Grippers are bolted to the end of a robot arm through this part, whose outer face must follow ISO 9409-1-50-4-M6 and lie 22 mm from the end of the arm's last housing. That housing is 80 mm across with a 62 mm bore, and has six M3 threads on a 72 mm circle, one of them 5° off its place so that parts fit one way only. Inside, a small voltage converter with a 10.2 × 25.4 mm foot, 19 mm off the axis, must rest on the part and lose its heat into it, and a 3 mm lead passes through the middle. The wrist can load the joint with 55 N m of tilt and 14 kg of weight; 200 are needed a year.

Everything but the holes is round, so I turn it from 6061-T6, which also carries the converter's heat away. A spigot 2 mm high centres it in the housing's 62 mm bore. Next comes an 80 mm rim, 7 mm thick, for the six countersunk M3 screws. A 63 mm boss then brings the tool face out to 22 mm. The screw heads lie beside the boss with about 1 mm to spare, so the flange comes off without opening the arm.

Tilted by 55 N m, the most loaded M3 screw pulls about 4 × 55 / (6 × 0.072) = 510 N, and the 14 kg add 23 N, which is little for its size.

The face has the standard's 31.5 mm pilot, 6 mm deep, four M6 threads 12 mm deep on a 50 mm circle, and a reamed 6 mm dowel hole. The lead passes a 14 mm bore. The part stays bare, so that static charge can drain through it.

The model, in build123d:

```python
"""Tool flange. z = 0 is the face of the arm's last joint; the housing ends at z = -38, and the tool face looks down at z = -60."""

import math
from types import SimpleNamespace
from build123d import *

FIT = 0.04  # play of a pilot in its bore
LEAD_IN = 0.5
PITCH = {2.5: 0.45, 3: 0.5, 4: 0.7, 5: 0.8, 6: 1, 8: 1.25, 10: 1.5}
CORE = {2.5: 2.05, 3: 2.5, 4: 3.3, 5: 4.2, 6: 5, 8: 6.8, 10: 8.5}
CLEAR = {2.5: 2.9, 3: 3.4, 4: 4.5, 5: 5.5, 6: 6.6, 8: 9, 10: 11}
SINK = 2.24  # ISO 10642 head, in diameters
X, Y, Z = Vector(1, 0, 0), Vector(0, 1, 0), Vector(0, 0, 1)
HIGH = (Align.CENTER, Align.CENTER, Align.MAX)
CUT = Mode.SUBTRACT
TOOL_REACH = 113
SEAT_WALL = 5
BAND_T = 1
JOINT_GAP = 0.5
CAP_H = 6
CAP_T = 2.9
SEAL_W, BEARING_W, SHIELD_SPIGOT, SHIELD_LIP, BOARD_T = 4, 7, 9, 1.5, 1.6
SLIP = 0.02
ODD_SCREW = 5
DOWEL_DEPTH = 8
TUBE_BEARING_W = 4
RING_H = 4
NONIUS_PAIRS = 32
TRACK_PITCH = 3.6
RING_GAP = 4
MOTOR_TRACK = 3.5


def joint_size(**sizes):
    """One size of joint. z runs from the joint face back into the barrel; the stations follow from the parts' lengths."""
    s = SimpleNamespace(**sizes)
    s.barrel = s.reducer + 2 * SEAT_WALL
    s.room, s.throat = s.barrel - 2 * s.wall, s.spigot - 6
    s.band, s.band_w = s.neck + 2 * BAND_T, s.spigot_h - 1
    s.z_race = s.web + s.spline_h
    s.z_brim = s.z_race + JOINT_GAP + s.race_h
    s.z_case = s.z_brim + s.brim_h
    s.z_seat = s.z_case + s.case_flange
    s.z_ring = s.z_seat + s.ring_h
    s.z_bearing = s.z_case + SEAL_W + 0.5
    s.z_stator = s.z_bearing + BEARING_W + 1.5
    s.z_shield = s.z_stator + s.stator_h + 1.5
    s.z_brake = s.z_shield + SHIELD_SPIGOT + SHIELD_LIP
    s.z_board = s.z_brake + s.post_low
    s.z_rings = s.z_board - 2  # the cable tube's end, and the face of the motor's encoder ring
    s.output_read = NONIUS_PAIRS * s.pole / math.pi - TRACK_PITCH / 2  # radius midway between the output ring's two tracks
    s.output_ring = s.tube / 2 + 7.5  # outer radii of both rings' faces
    s.motor_ring = s.output_ring + RING_GAP + MOTOR_TRACK
    s.length = s.z_board + BOARD_T + s.post_high + CAP_T
    s.z_end = s.length - CAP_H
    s.race = s.shaft + round(0.32 * (s.bearing - s.shaft), 1)  # outside of a ball bearing's inner ring
    s.seat = s.bearing + SLIP  # G6
    s.hub_seat = s.shaft - 1 + s.grip  # u6, under the wave generator and the brake's hub
    s.z_nose = s.web + 1.5 + SEAL_W  # the rotor shaft's front end, behind the tube's seal
    s.z_tube_bearing = s.z_rings - RING_H - 0.5 - TUBE_BEARING_W
    s.z_tail = s.z_tube_bearing - 0.5  # its rear end
    s.stub, s.hub = s.tube + 4, s.tube_bearing + 4  # bore and outside of the encoder hub
    s.tube_race = s.tube + round(0.32 * (s.tube_bearing - s.tube), 1)
    s.lead_r = (s.brake + s.lead_hole + 1) / 2
    return s


SMALL = joint_size(size=17, play=0.06, grip=0.045, neck=84, wall=4.5, pole=1.28, front=53, spigot=74, spigot_h=9, dish=62, web=5, screw=3, count=8, lengths=(30, 20, 10),
                   reducer=80, spline=60, fixed_pcd=74, out_pcd=54, spline_h=7, race_h=16, brim_h=3, generator=42,
                   case=67, case_flange=5, ring_h=11, stator=60, stator_h=19, air_gap=38, rotor_bore=30, shaft=20, bearing=32, bearing_no=6804,
                   tube=15, tube_bore=12, tube_bearing=21, tube_bearing_no=6702, lead_hole=5, core=1.5, brake=46, brake_pcd=40, brake_h=10, post_pcd=53, post_low=20, post_high=10, board=72,
                   rated=31, peak=55, motor="0.45 N m 140 W", brake_nm=0.6, grams=(230, 170, 75, 50, 60, 190, 45, 95))
TOOL_D, TOOL_BODY_H, TOOL_PLATE_T, TOOL_PCD = 80, 38, 7, 72
ISO_D, ISO_PCD, ISO_PILOT, ISO_DOWEL = 63, 50, 31.5, 6
TOOL_FACE = SMALL.front - TOOL_REACH
TOOL_PILOT_H = 2


def frame(origin=(0, 0, 0), z=Z, x=None):
    """A place whose z axis points along z."""
    return Location(Plane(origin, x_dir=x or (Y if abs(Vector(z).X) > 0.9 else X), z_dir=z))


def under(z):
    return frame((0, 0, z), -Z)


def on(face, points):
    return [face * Pos(*point) for point in points]


def lifted(places, by):
    return [place * Pos(0, 0, by) for place in places]


def polar(radius, angle):
    return radius * math.cos(math.radians(angle)), radius * math.sin(math.radians(angle))


def bolt_circle(d, count, start=0):
    return [polar(d / 2, start + 360 * k / count) for k in range(count)]


def one_way(count, start):
    """The angles of a ring of screws, the first off its place."""
    return [start + 360 * k / count + ODD_SCREW * (k == 0) for k in range(count)]


def outline(points):
    """A face through (x, y) points. A third number rounds that corner, or chamfers it if negative."""
    spots, edges, ends = [Vector(*p[:2]) for p in points], [], []
    for k, (point, spot) in enumerate(zip(points, spots)):
        size = point[2] if len(point) > 2 else 0
        back, ahead = (spots[k - 1] - spot).normalized(), (spots[(k + 1) % len(spots)] - spot).normalized()
        half = math.radians(back.get_angle(ahead)) / 2
        reach = size / math.tan(half) if size > 0 else -size
        a, b = spot + back * reach, spot + ahead * reach
        if size > 0:
            edges.append(Edge.make_three_point_arc(a, spot + (back + ahead).normalized() * size * (1 / math.sin(half) - 1), b))
        elif size < 0:
            edges.append(Edge.make_line(a, b))
        ends.append((a, b))
    edges += [Edge.make_line(b, a) for (_, b), (a, _) in zip(ends, ends[1:] + ends[:1]) if (a - b).length > 1e-6]
    return Face(Wire(edges))


def turned(points, place=Location(), mode=Mode.ADD):
    """Revolves an outline of (radius, z) points."""
    revolve(place * Location(Plane.XZ) * outline(points), Axis(place.position, Plane(place).z_dir), mode=mode)


def holes(places, d, depth, above=0):
    with Locations(*lifted(places, above)):
        Cylinder(d / 2, depth + above, align=HIGH, mode=CUT)


def tapped(places, d, depth):
    """Blind tapped holes; the core hole goes three pitches deeper."""
    holes(places, d, depth)
    holes(places, CORE[d], depth + round(3 * PITCH[d], 1))


def reamed(places, d, depth):
    """Blind dowel holes; the drill goes deeper than the reamer."""
    for place in places:
        turned([(0, 0), (d / 2, 0), (d / 2, -depth), (d / 2 - 0.1, -depth), (d / 2 - 0.1, -depth - 0.6), (0, -depth - 0.6 - 0.3 * (d - 0.2))], place, CUT)


def sunk(places, d, depth):
    """Countersunk holes for ISO 10642 screws."""
    holes(places, CLEAR[d], depth)
    with Locations(*lifted(places, 0.3)):
        Cone(CLEAR[d] / 2, SINK * d / 2 + 0.3, (SINK * d - CLEAR[d]) / 2 + 0.3, align=HIGH, mode=CUT)


TOOL_SCREWS = [polar(TOOL_PCD / 2, angle) for angle in one_way(6, 30)]
ISO_BOLTS, ISO_PIN = bolt_circle(ISO_PCD, 4, 45), [polar(ISO_PCD / 2, 90)]

back, shoulder = -TOOL_BODY_H, -TOOL_BODY_H - TOOL_PLATE_T
pilot = SMALL.dish / 2 - FIT / 2
with BuildPart() as part:
    turned([(7, back + TOOL_PILOT_H, -LEAD_IN), (pilot, back + TOOL_PILOT_H, -LEAD_IN), (pilot, back), (TOOL_D / 2, back, -0.3), (TOOL_D / 2, shoulder, -0.3), (ISO_D / 2, shoulder), (ISO_D / 2, TOOL_FACE, -LEAD_IN),
            (ISO_PILOT / 2, TOOL_FACE, -LEAD_IN), (ISO_PILOT / 2, TOOL_FACE + 6), (7, TOOL_FACE + 6, -LEAD_IN)])
    sunk(on(under(shoulder), TOOL_SCREWS), 3, TOOL_PLATE_T)
    tapped(on(under(TOOL_FACE), ISO_BOLTS), 6, 12)
    reamed(on(under(TOOL_FACE), ISO_PIN), ISO_DOWEL, DOWEL_DEPTH)

result = part.part
```
